A chiller shows its liquid level in a clear hose whose upper end must open into the air space of the tank. This part connects that end to the tank's roof, a 1.2 mm stainless sheet with a 10.2 mm hole, to which it is welded. Heights are from the roof's top. Foam covers the roof up to 21 mm, with a 12.4 mm opening at its top. The silicone hose, 10 mm bore and 16 mm outside, comes down upright from a bend that starts at 41 mm. A 6 mm wide clip holds it and must stay above the foam. Air passes, and now and then a splash of glycol at -20 °C; there is no pressure. 1,000 are needed each year.

Its height is set from both ends. The 12 mm body is 21 mm long, so the hose and its clip sit wholly above the foam. The hose tail adds 20 mm and stops at 41 mm, where the hose begins to bend; a longer one would press into the bend's wall.

The piece is turned from 304 bar, and this steel welds directly to the roof. A 10 mm spigot, as long as the sheet is thick, drops into the 10.2 mm hole. It centres the stub and ends flush inside, while the shoulder above it sets the height and takes the weld.

The 10 mm tail has two crests of 11 mm, which stretch the hose by a tenth. The first 10 mm are plain, so the 6 mm clip closes behind the crests and the hose cannot creep off. The 8 mm bore is wide enough for a splash to run back instead of closing it.

CAD program (OpenSCAD, mm):

```openscad
// Vent stub.

$fn = 96;

T = 1.21;
FOAM = 21;
STUB_D = 12;
STUB_BORE = 8;
SPIGOT_D = 10;
VENT_L = FOAM;
HOSE_BORE = 10;
BARB_L = 20;

// A solid of revolution about z, from (radius, z) corners.
module turned(profile) {
    rotate_extrude()
        polygon(profile);
}

// Corners of a hose tail from its root to its tip: two crests 1 mm over the hose's bore.
function barb(hose, start, length) =
    let (r = hose / 2, tip = start + length)
    [
        [r, start],
        [r, tip - 10],
        [r + 0.5, tip - 9.2],
        [r, tip - 5],
        [r + 0.5, tip - 4.2],
        [r - 0.2, tip]
    ];

length = VENT_L;

turned(concat(
    [
        [STUB_BORE / 2, -T],
        [SPIGOT_D / 2, -T],
        [SPIGOT_D / 2, 0],
        [STUB_D / 2, 0],
        [STUB_D / 2, length]
    ],
    barb(HOSE_BORE, length, BARB_L),
    [[STUB_BORE / 2, length + BARB_L]]
));
```
